- Closes the rear of an oil-filled thruster round its turning shaft. The oil inside is 0.2 bar above the sea.
- Datum: the housing's rear face, distances aft.
- The housing has a 28 mm bore and four M3 threads, 7 deep, on a 37 mm circle. In the bore a ball bearing's outer ring ends at −6 and must be held there against 71 N.
- Shaft: 11.95 mm in diameter. A circlip of 16 mm turns with it from −6 to −5.
- It holds a shaft seal of 12 × 22 × 7 mm whose rubber rim is 22.2 mm across, and an O-ring of 25 × 1.5 mm.
- The oil is filled here, through an M5 sealing screw 10 mm long.
- The propeller's hub, 42 mm across, starts at 31.
- Permanently in sea water. 15 a year.

This piece stands between a stainless shaft and an aluminium housing in salt water, under almost no pressure. Acetal doesn't corrode, forms no galvanic pair with either metal and turns cleanly from rod. It doesn't insulate the shaft from the housing: the steel bearing joins them.

The seal goes in from the oil's side, through a 22.4 mm bore, into a 22 mm seat that ends at a 1.5 mm lip. The oil's pressure then pushes it onto that lip instead of out.

A 27.94 mm spigot, 6 mm long, reaches the bearing and holds its outer ring when the propeller pulls astern. Its groove has a 25.6 mm root, so the 1.5 mm O-ring has 1.2 mm of room and is squeezed by a fifth.

Outside, it tapers from 50.8 to 47 mm and stops 1 mm before the hub. The four screw heads are sunk 6 mm, on 24 mm of plastic, so M3 × 30 screws take 6 mm of thread. The filling hole has a flat 11 mm seat for the screw's seal and opens into the oil space.

CAD program (build123d, mm):

```python
"""Seal carrier. The lip seal goes in from the oil's side, so the oil's pressure holds it on its shoulder.

z runs aft from the thruster's nose; the housing's rear face, the brief's datum, is at z = 190.
"""

from math import cos, radians, sin
from build123d import *

QUARTERS = (45, 135, 225, 315)
CARRIER_S = 190
HUB_S = 221
BEARING_D = 28
BEARING_W = 8
AFT_BEARING_S = 176
SEAL_S = 211.5
SEAL_OD = 22
SEAL_W = 7
FILL_SEAT = (21.2, 11)
CARRIER_GROOVE = (185.8, 2, 25.6)
CARRIER_PCD = 37
CARRIER_SCREW_S = 214
HEAD_ROOM = 6.35
FILL_S = 200
OIL_BORE = 22.4
CLEAR = {3: 3.4, 4: 4.5, 5: 5.5, 6: 6.6, 8: 9, 10: 11, 12: 13}
DOWN = (Align.CENTER, Align.CENTER, Align.MAX)


def facing(point, way):
    """A place at point whose z looks along way."""
    return Plane(origin=point, z_dir=way).location


def polar(r, angle, z=0):
    return (r * cos(radians(angle)), r * sin(radians(angle)), z)


def circle_of(pcd, angles, z=0, way=1):
    return [facing(polar(pcd / 2, a, z), (0, 0, way)) for a in angles]


def radial(r, angle, z=0):
    return facing(polar(r, angle, z), polar(1, angle))


def half_section(points):
    """The outline of a round piece from (radius, z) points; a third number bows the line that ends there to that radius."""
    with BuildSketch(Plane.XZ) as section:
        with BuildLine():
            for a, b in zip([points[-1], *points], points):
                RadiusArc(a[:2], b[:2], b[2]) if len(b) > 2 else Line(a[:2], b)
        make_face()
    return section.sketch


def groove_points(r, start, width, root):
    return [(r, start), (root / 2, start), (root / 2, start + width), (r, start + width)]


def bore(places, d, depth, above=0):
    """Plain holes, down from each place."""
    with Locations(*[p * Pos(0, 0, above) for p in places]):
        Cylinder(d / 2, depth + above, align=DOWN, mode=Mode.SUBTRACT)


nose, spigot, end = AFT_BEARING_S + BEARING_W, BEARING_D / 2 - 0.03, HUB_S - 1
seat = SEAL_OD / 2
with BuildPart() as carrier:
    revolve(half_section([(OIL_BORE / 2, nose), (spigot - 0.4, nose), (spigot, nose + 0.4), *groove_points(spigot, *CARRIER_GROOVE), (spigot, CARRIER_S), (25.4, CARRIER_S),
                          (23.5, end), (8.5, end), (8.5, SEAL_S + SEAL_W), (seat, SEAL_S + SEAL_W), (seat, SEAL_S - 1), (OIL_BORE / 2, SEAL_S - 2)]), Axis.Z)
    seats = circle_of(CARRIER_PCD, QUARTERS, CARRIER_SCREW_S)
    bore(seats, CLEAR[3], CARRIER_SCREW_S - CARRIER_S)
    bore(seats, HEAD_ROOM, 0, 10)
    bore([radial(FILL_SEAT[0], 180, FILL_S)], 5, 13)
    bore([radial(FILL_SEAT[0], 180, FILL_S)], FILL_SEAT[1], 0, 5)

result = carrier.part
```
